A ball cage in a small linear guide must not creep, so a pinion on it rolls between two toothed strips, one on each side. Design the strip. The pinion has module 0.4, 19 teeth and a face 1.4 mm wide, and its axis crosses the line of the ball centres. It rolls 40 mm along the strip. The strip lies at the bottom of a ball raceway, in a slot 2.0 mm wide and 51.4 mm long over its round ends, whose floor is 5.2 mm from the ball centres. Balls of 6.35 mm roll over it and must never touch it. Its only load is the small force that corrects the cage. It takes 800 a year to supply the line.

The balls set the height. Their surface is 3.175 mm from the centre line. The pinion's pitch radius is 3.8 mm, so rack teeth with a 0.4 mm addendum end at 3.4 mm and clear the balls by 0.22 mm. From there to the slot's floor is 1.8 mm.

I make the strip 1.8 mm square, which leaves 0.1 mm on each side in the slot for adhesive. Free-cutting brass is enough for so little force and takes fine teeth cleanly. The bar is sawn to 50 mm, so that its square corners clear the slot's round ends by 0.05 mm, and the teeth are cut across it: 39 gaps over about 48 mm, which covers the 40 mm of rolling with at least 3 mm spare at each end. The gaps are 0.9 mm deep, so half the height stays solid behind them. Tooth thickness allows 0.04 mm of backlash.

The part in build123d (millimetres):

```python
"""Cage rack. x = 0 is the pitch line, 3.8 mm from the ball centres; +x points toward them."""

import math
from build123d import *

CAGE_MODULE = 0.4
CAGE_BACKLASH = 0.04
CAGE_RACK = 1.8
CAGE_RACK_L = 50.0
CAGE_RACK_GAPS = 39
CAGE_TOOTH = math.pi * CAGE_MODULE
SLOPE = math.tan(math.radians(20))


def rack_gaps(line, module, backlash, places):
    """The gaps of a rack along z whose teeth look to +x; line is its pitch line."""
    half, root, tip = math.pi * module / 4 + backlash / 2, line - 1.25 * module, line + module
    with BuildSketch(Plane.XZ) as gaps:
        with Locations(*[(0, z) for z in places]):
            Polygon((root, 1.25 * module * SLOPE - half), (tip, -half - module * SLOPE), (tip, half + module * SLOPE), (root, half - 1.25 * module * SLOPE), align=None)
    return gaps.sketch


CAGE_GAP_Z = [CAGE_TOOTH * (k - CAGE_RACK_GAPS // 2) for k in range(CAGE_RACK_GAPS)]

with BuildPart() as rack:
    with Locations((CAGE_MODULE - CAGE_RACK / 2, 0, 0)):
        Box(CAGE_RACK, CAGE_RACK, CAGE_RACK_L)
    extrude(rack_gaps(0, CAGE_MODULE, CAGE_BACKLASH, CAGE_GAP_Z), amount=CAGE_RACK, both=True, mode=Mode.SUBTRACT)

result = rack.part
```
